- A slim air cylinder, 698 mm tall, stands on a moving carriage and is bolted only at its foot. This part keeps it from whipping at each stop.
- Datum: the cylinder's axis, at the part's underside, 244 mm above the cylinder's foot.
- Cylinder: 30 mm barrel, about 0.95 kg; its upper end is free.
- Carriage: flat face at x −18, with M5 threads at y 29 and 41, z 8. A 15 mm hole for hoses lies in it at y 47, z −10.
- A stop on the sliding arm passes in the region beyond x 17 and y 25. The arm's sheet cover passes too, beyond x 20 and y 2.
- Side load: about 5 N at a kick stop, and the cylinder's own weight, about 9 N, when the carriage is swung over and the cylinder lies level. The barrel must not be bent or squeezed.
- Needed: 300 a year.

The load is tiny, so what matters is fit. A clamp would pull the barrel out of line if the carriage's face were slightly off. I use a closed ring bored to 30.2 mm: 0.1 mm a side lets the barrel find its own place but stops it from swaying. A lead-in of 0.5 mm helps the ring over the barrel from above.

The ring is 16 mm tall, with 2.9 mm of wall at its thinnest, or 2.4 mm at the mouth of the lead-in. It reaches x 18, which leaves 2 mm to the arm's cover, so the wall can't grow on that side. A foot 8 mm thick runs out along the carriage to y 48 and takes both M5 screws beside the barrel, where a key reaches them. Being that thin, it lies well behind the stop that travels past, and its underside stays above the hose hole.

The whole outline and the bore are cut from plate in one set-up; facing the other side and drilling the two screw holes follow. The material is 6061, anodised.

The model, in CadQuery:

```python
"""Cylinder steady."""

import cadquery as cq

CLEARANCE = {3: 3.4, 4: 4.5, 5: 5.5, 6: 6.6, 8: 9, 10: 11}
BEAM_X = -132
RAIL_SEAT = 25
BLOCK_H = 28
CARRIAGE_X, CARRIAGE_T = BEAM_X + RAIL_SEAT + BLOCK_H, 14
CARRIAGE_FACE = CARRIAGE_X + CARRIAGE_T
LIFT_X = -47
LIFT_Y = -535
LIFT_D = 30
STEADY_Z, STEADY_H = 722, 16
STEADY_SCREWS = [(y, STEADY_Z + STEADY_H / 2) for y in (-506, -494)]


def seat(body, d, depth, lead=0.5):
    """A bored or reamed hole with a lead-in."""
    bore = cq.Workplane("XY").circle(d / 2).extrude(depth)
    return body.cut(bore).edges(cq.selectors.NearestToPointSelector((0, 0, 0))).chamfer(lead)


back = CARRIAGE_FACE - LIFT_X
steady = (
    cq.Workplane("XY")
    .polyline([(back, back), (-back, back), (-back, -back), (back + 8, -back), (back + 8, 48), (back, 48)])
    .close()
    .extrude(STEADY_H)
    .edges("|Z and >X")
    .fillet(17.5)
    .edges(cq.selectors.NearestToPointSelector((back + 8, -back, STEADY_H / 2)))
    .fillet(4.5)
)
steady = seat(steady, LIFT_D + 0.2, STEADY_H)
screws = (
    cq.Workplane("YZ", origin=(back, 0, 0))
    .pushPoints([(y - LIFT_Y, z - STEADY_Z) for y, z in STEADY_SCREWS])
    .circle(CLEARANCE[5] / 2)
    .extrude(8)
)

result = steady.cut(screws)
```
